The folding arm of a spraying drone swings through 127° on a hardened steel pin, 7.97 mm in diameter, a few times a day and by hand. The arm's aluminium eye is 22 mm long with a 12 mm bore and is 20 mm across outside; it sits in an aluminium fork with a 24.1 mm gap, and one bush enters the eye from each face. While the arm is unlocked its weight puts about 35 N m across the pin, and spray and dust reach the joint. Needed: 3,200 a year.

Two bushes of 10 mm in a 22 mm eye have their middles 12 mm apart, so 35 N m loads each with 35 / 0.012 = 2.9 kN. On 8 x 10 mm that is 36 MPa, which phosphor bronze bears at hand speed. It also stands damp and grit, where a plastic liner would creep or score.

A flange 16 mm across and 1 mm thick keeps the aluminium eye off the fork. Two flanges make the eye 24 mm long, leaving 0.1 mm of end play.

The outside is 12.06 mm for a press fit, with a short tapered lead-in. Pressing closes the 8.05 mm bore by only about 0.025 mm, because the aluminium eye stretches as well, so the pin runs with about 0.055 mm of play and the bore needs no reaming in place. The bush is turned from bar, reamed, parted off and faced.

The part in FreeCAD (millimetres):

```python
"""Hinge bush."""

import FreeCAD as App
import Part
from FreeCAD import Vector

bush_d, bush_bore, bush_tight, bush_length = 12, 8.05, 0.06, 10  # the bore closes about 0.025 as the bush is pressed in


def turned(points):
    """A solid of revolution through (radius, station)."""
    corners = [Vector(r, 0, z) for r, z in points]
    face = Part.Face(Part.makePolygon(corners + corners[:1]))
    return face.revolve(Vector(0, 0, 0), Vector(0, 0, 1), 360)


bush_profile = [(bush_bore / 2, 1), (8, 1), (8, 0), ((bush_d + bush_tight) / 2, 0), ((bush_d + bush_tight) / 2, 0.5 - bush_length), (bush_d / 2 - 0.3, -bush_length), (bush_bore / 2, -bush_length)]

bush = turned(bush_profile)

result = bush
Part.show(result)
```
